- Gives an M3 screw a fixed, lasting thread in a thin laminate plate, so that a quadcopter's arm can be unscrewed from below with no spanner above.
- The plate is 2 mm thick with a 4.4 mm hole. The nut goes in from the upper face, which is the datum.
- The screw comes from below; its tip ends 0.5 mm above the datum.
- A circuit board hangs 5 mm above the datum and should keep at least 3 mm of air.
- The next nut's centre is 8 mm away.
- Tightening at 0.8 N m clamps with about 1,300 N; flight adds 100 N.
- Damp grass, repeated loosening.
- Needed: 5,000 a year.

The screw pulls downward, so the nut needs a flange on the upper face and a shank that only stops it turning. The flange is 6 mm across, leaving 2 mm to an equal neighbour 8 mm away. It presses on 13 mm² of laminate, about 100 MPa at full clamping, which phenolic sheet bears flatwise.

The flange is 1 mm high and leaves 4 mm under the board. The shank is 1.9 mm long, 0.1 mm short of the plate, so the clamping force can't bypass the laminate. Its knurl measures 4.48 mm for a press in the 4.4 mm hole, and its end is chamfered 0.3 mm to start straight.

With the thread right through, the screw engages 2.4 mm, as in a standard M3 nut. I turn it from 304 bar, knurled and tapped in one chucking; stainless steel stands the damp and the repeated use.

The model, in CadQuery:

```python
"""Insert nut."""

import cadquery as cq

NUT_FLANGE_D = 6
NUT_FLANGE = 1
NUT_SHANK_D = 4.48
NUT_SHANK = 1.9
BREAK = 0.3                               # lead-in on turned ends


def press_shank(flange):
    """Outside of a nut that is pressed into the plate, from the end of its shank to the top of its flange."""
    shank = NUT_SHANK_D / 2
    return [(1.5, -NUT_SHANK), (shank - BREAK, -NUT_SHANK), (shank, BREAK - NUT_SHANK), (shank, 0),
            (NUT_FLANGE_D / 2, 0), (NUT_FLANGE_D / 2, flange), (1.5, flange)]


nut = (
    cq.Workplane("XZ")
    .polyline(press_shank(NUT_FLANGE))
    .close()
    .revolve(360, (0, 0), (0, 1))
)

result = nut
```
